This shaft joins the left and right wheels of a pallet cart; with two in each, 600 are made a year, and one design should serve the driven and the free position. All distances run from its middle. Ball bearings of 35 x 72 x 17 mm sit from 444.5 to 461.5 on each side. A support ring of 35 x 45 x 2.5 mm lies between each bearing and the shaft's shoulder, and a spacer 8.5 mm long between each bearing and the wheel's hub. Wheel hubs with a 30 mm bore and an 8 mm keyway reach from 470 to 500, are clamped from outside by a cap and an M8 screw, and bring 4.4 kN each at 475. In the driven position a 19-tooth 08B sprocket, bored to suit and with a set screw in its hub, has its chain at 37 and its hub between 10.6 and 40.6. The chain pulls with up to 2.6 kN.

The chain, not the wheels, sizes this shaft. The wheels act only 22 mm outside the bearings and bend it by 97 N m. The chain pulls near the middle of a 906 mm span and adds 583 N m at its peak.

With a 40 mm bar that gives about 110 MPa at the circlip's groove, and a bow of 1.5 mm. A 35 mm bar would bow 2.6 mm and slacken the chain by about 5. I use drawn 42CrMo4, so the long middle keeps its drawn diameter and only the ends are turned down.

Each end steps to 35 mm for the bearing and to 30 mm for the wheel, and is tapped M8. It ends at 498, 2 mm inside the hub's face, so that the cap clamps the hub and not the shaft. The sprocket stops on a circlip and has a 12 mm keyway; the wheels have 8 mm ones. The free axle simply leaves the middle features unused.

The part in build123d (millimetres):

```python
"""Axle, along z, with its middle on z = 0. The sprocket lies toward +z; its places are given in the cart's y, which runs the other way."""

from build123d import *

X = Vector(1, 0, 0)
Z = Vector(0, 0, 1)
UNDER = (Align.CENTER, Align.CENTER, Align.MAX)
PITCH = {3: 0.5, 4: 0.7, 5: 0.8, 6: 1, 8: 1.25, 10: 1.5, 12: 1.75}
KEYS = {20: (6, 6, 3.5, 2.8), 25: (8, 7, 4, 3.3), 30: (8, 7, 4, 3.3), 35: (10, 8, 5, 3.3), 40: (12, 8, 5, 3.3)}
SLIP = 0.02  # off a shaft, where a keyed hub slides on
TIGHT = 0.01  # on a shaft, k6, under a bearing
LEAD_IN = 0.5
BODY_HALF = 425  # outer face of the cart's side wall, on which each bearing's housing seats
WHEEL_FACE = 500
HUB_L = 30
AXLE_D, WHEEL_SEAT_D, AXLE_HALF, AXLE_THREAD = 40, 30, 498, 18
WHEEL_BEARING = (35, 72, 17)  # 6207
ABUTMENT = (35.05, 45, 2.5)  # support ring DIN 988, between the axle's shoulder and each bearing
BOSS_H = 41.5
LIP_T = 3
SHIM_T = 2
BEARING_Z = BOSS_H - LIP_T - SHIM_T - WHEEL_BEARING[2]
BEARING_Y = BODY_HALF + BEARING_Z
SHOULDER_Y = BEARING_Y - ABUTMENT[2]
WHEEL_SEAT_Y = WHEEL_FACE - HUB_L - 0.5
WHEEL_KEY_L, WHEEL_KEY_Y = 20, 484
CHAIN_08B = (12.7, 8.51, 7.75, 11.3, 4.45, 17, 11.8, 7.2)
TRAVEL_CHAIN_Y = -37
TRAVEL_SPROCKET_L = 30
AXLE_KEY_L, AXLE_KEY_Y = 28, -26.5
AXLE_GROOVE_D = 37.5
AXLE_GROOVE_W = 1.85


def frame(origin, z=Z, x=None):
    return Location(Plane(origin, x_dir=x, z_dir=z))


def drill(d, depth):
    """A hole down from each current location."""
    Cylinder(d / 2, depth, align=UNDER, mode=Mode.SUBTRACT)


def tap(d, depth):
    """A blind thread, drilled three pitches deeper."""
    drill(d, depth)
    drill(round(d - PITCH[d] + 0.01, 1), depth + 3 * PITCH[d])


def groove(z, outside, d):
    """The section of a circlip's groove, to extrude from z."""
    with BuildSketch(Plane.XY.offset(z)) as section:
        Circle(outside / 2 + 1)
        Circle(d / 2, mode=Mode.SUBTRACT)
    return section.sketch


def keyseat(shaft_d, at, length):
    """A closed keyway in the +x side of a shaft along z."""
    width, _, depth, _ = KEYS[shaft_d]
    with BuildSketch(Plane((shaft_d / 2 - depth, 0, at), x_dir=Z, z_dir=X)) as seat:
        SlotOverall(length, width)
    return seat.sketch


def half_section(*corners):
    """A turned outline from (diameter, z) corners, to revolve about z."""
    with BuildSketch(Plane.XZ) as section:
        with BuildLine():
            Polyline([(d / 2, z) for d, z in corners], close=True)
        make_face()
    return section.sketch


def mirrored(*values):
    return [s * v for v in values for s in (-1, 1)]


AXLE_END = [  # (diameter, z) from the shoulder outward
    (AXLE_D, SHOULDER_Y - LEAD_IN), (AXLE_D - 2 * LEAD_IN, SHOULDER_Y), (WHEEL_BEARING[0] + TIGHT, SHOULDER_Y),
    (WHEEL_BEARING[0] + TIGHT, WHEEL_SEAT_Y - 1), (WHEEL_BEARING[0] - 2, WHEEL_SEAT_Y), (WHEEL_SEAT_D - SLIP, WHEEL_SEAT_Y),
    (WHEEL_SEAT_D - SLIP, AXLE_HALF - 1), (WHEEL_SEAT_D - 2, AXLE_HALF),
]
AXLE_KEYS = [(AXLE_D, -AXLE_KEY_Y, AXLE_KEY_L), *((WHEEL_SEAT_D, z, WHEEL_KEY_L) for z in mirrored(WHEEL_KEY_Y))]
AXLE_STOP_Z = CHAIN_08B[-1] / 2 - TRAVEL_CHAIN_Y - TRAVEL_SPROCKET_L
AXLE_GROOVES = [AXLE_STOP_Z - AXLE_GROOVE_W]

with BuildPart() as axle:
    revolve(half_section((0, -AXLE_HALF), *((d, -z) for d, z in AXLE_END[::-1]), *AXLE_END, (0, AXLE_HALF)), Axis.Z)
    with Locations(frame(Z * AXLE_HALF), frame(Z * -AXLE_HALF, -Z)):
        tap(8, AXLE_THREAD)
    for z in AXLE_GROOVES:
        extrude(groove(z, AXLE_D, AXLE_GROOVE_D), amount=AXLE_GROOVE_W, mode=Mode.SUBTRACT)
    for d, at, length in AXLE_KEYS:
        extrude(keyseat(d, at, length), amount=d / 2, mode=Mode.SUBTRACT)

result = axle.part
```
